This part closes the underside of a busbar trunking housing 490 mm long and 128 mm wide, and rests on the hangers with 10.6 kg above it and at times another 900 N. From its centre, it is held by M6 bolts at 17.5 mm to each side and at 0 and ±168 mm along, on flanges that reach from 13 to 31 mm out. Separate joint covers are screwed on later with M5 screws into lugs at ±220 mm along and ±39 mm across, and need some adjustment crosswise. On each side an earthing plate is fitted later, flush with the outside, its lower edge 17 mm above the underside. The housing's sides are open to damp air and dripping water. Production is 4,000 a year.

A flat panel with two stiffened edges suits 2 mm 5052 sheet, laser cut and then folded; the alloy takes the 2 mm inside radius and resists damp. The flanges support it along its whole length, so it does not have to span alone.

The long edges turn up by 15 mm, which leaves 2 mm below the earthing plate. Their corners are clipped by 3 mm.

Upturned edges make a trough on each side that would hold water. Three 8 mm weep holes along each trough, at 0 and ±195 mm and 49 mm from the centre line, drain it near the edge and clear of the joint covers.

Six 6.6 mm holes take the M6 bolts. The M5 screws get slots of 11 x 6 mm, with the long way across the housing for the adjustment asked.

The part in CadQuery (millimetres):

```python
"""Lower cover."""

import cadquery as cq

HOUSING_L, HOUSING_W = 490, 128
COVER_T, COVER_BEND_R = 2, 2
COVER_LIP, LIP_CORNER = 15, 3  # the lip ends 2 below the earthing plate; its corners are clipped
COVER_BOLT_PITCH, COVER_BOLT_Y = 168, 17.5
COVER_BOLT_XS = (-COVER_BOLT_PITCH, 0, COVER_BOLT_PITCH)
SLOT_FROM_END, SLOT_Y, SLOT_L, SLOT_W = 25, 39, 11, 6  # for the M5 bolts of the joint covers
SLOT_X = HOUSING_L / 2 - SLOT_FROM_END
M6_HOLE = 6.6
WEEP_D, WEEP_PITCH, WEEP_Y = 8, 195, 49  # drain the lower cover's troughs, clear of the joint covers


def make_cover():
    """Drawn upside down: the outer face, the underside in use, lies at z = 0, and the long edges are turned down."""
    inside = (
        cq.Workplane("XY", origin=(0, 0, -COVER_T))
        .rect(HOUSING_L, HOUSING_W - 2 * COVER_T)
        .extrude(-COVER_LIP)
        .edges("|X and >Z")
        .fillet(COVER_BEND_R)
    )
    return (
        cq.Workplane("XY")
        .rect(HOUSING_L, HOUSING_W)
        .extrude(-COVER_LIP)
        .edges("|X and >Z")
        .fillet(COVER_BEND_R + COVER_T)
        .edges("|Y and <Z")
        .chamfer(LIP_CORNER)
        .cut(inside)
        .faces(">Z")
        .workplane(origin=(0, 0, 0))
        .pushPoints([(x, y) for x in COVER_BOLT_XS for y in (-COVER_BOLT_Y, COVER_BOLT_Y)])
        .hole(M6_HOLE)
        .faces(">Z")
        .workplane(origin=(0, 0, 0))
        .rarray(2 * SLOT_X, 2 * SLOT_Y, 2, 2)
        .slot2D(SLOT_L, SLOT_W, 90)
        .cutBlind(-COVER_T)
    )


# The same cover, with three weep holes along each trough
result = (
    make_cover()
    .faces(">Z")
    .workplane(origin=(0, 0, 0))
    .rarray(WEEP_PITCH, 2 * WEEP_Y, 3, 2)
    .hole(WEEP_D)
)
```
